Two joints of a robot arm are bolted up from inside a round bore. Once the screws are tight, the bore has to be shut against rain and dust, and it must open again for repairs.

What the part meets:
- a bore of 44 mm in an aluminium part, with a 0.5 mm lead-in, at least 28 mm deep, with screw heads and a cable at its bottom, of which the outer 8 mm is free;
- a flat face round the bore, 49.6 mm across on the smaller joint.

What it must do:
- stay in without screws, as there is no room for threads in the face;
- come out with a hand tool, without a hole through it;
- have no sharp outer edge, since it lies on the outside of the arm.

It carries no load. We need 200 a year.

With no screws allowed, the plug holds by a press fit. It is turned from 6061-T6, so that it expands with the aluminium arm, and powder-coated on its outside.

The spigot is 44.08 mm across and 4 mm long, 0.08 mm over the bore. It is hollowed to 40 mm, so a 2 mm wall takes the squeeze: at most 0.08 / 44 x 70,000 = 127 MPa, well under the alloy's yield. A solid spigot would need far more force to press in and pull out.

The rim is 50 mm across and covers the smaller joint's face. For its first 0.8 mm it is only 47 mm across. This leaves a narrow gap all round, where a blade lifts the plug out. The cover is 2 mm thick, and its outer edge is bevelled by 1 mm.

The model, in CadQuery:

```python
"""Access plug."""

import cadquery as cq

COLUMN_W = 50
PLUG_D = 44
EASE = 0.3  # chamfer on the square outside corners

PLUG_R = (PLUG_D + 0.08) / 2
RIM_R = COLUMN_W / 2

# lathe profile of (radius, z), counter-clockwise
ACCESS_PLUG = [
    (20, -4 + EASE),
    (20 + EASE, -4),
    (PLUG_R - EASE, -4),
    (PLUG_R, -4 + EASE),
    (PLUG_R, 0),
    (23.5, 0),
    (23.5, 0.8),  # a blade under its rim lifts it out
    (RIM_R - EASE, 0.8),
    (RIM_R, 0.8 + EASE),
    (RIM_R, 2),
    (RIM_R - 1, 3),
    (0, 3),
    (0, 1),
    (20, 1),
]

result = (
    cq.Workplane("XZ")
    .polyline(ACCESS_PLUG)
    .close()
    .revolve(360, (0, 0), (0, 1))
)
```
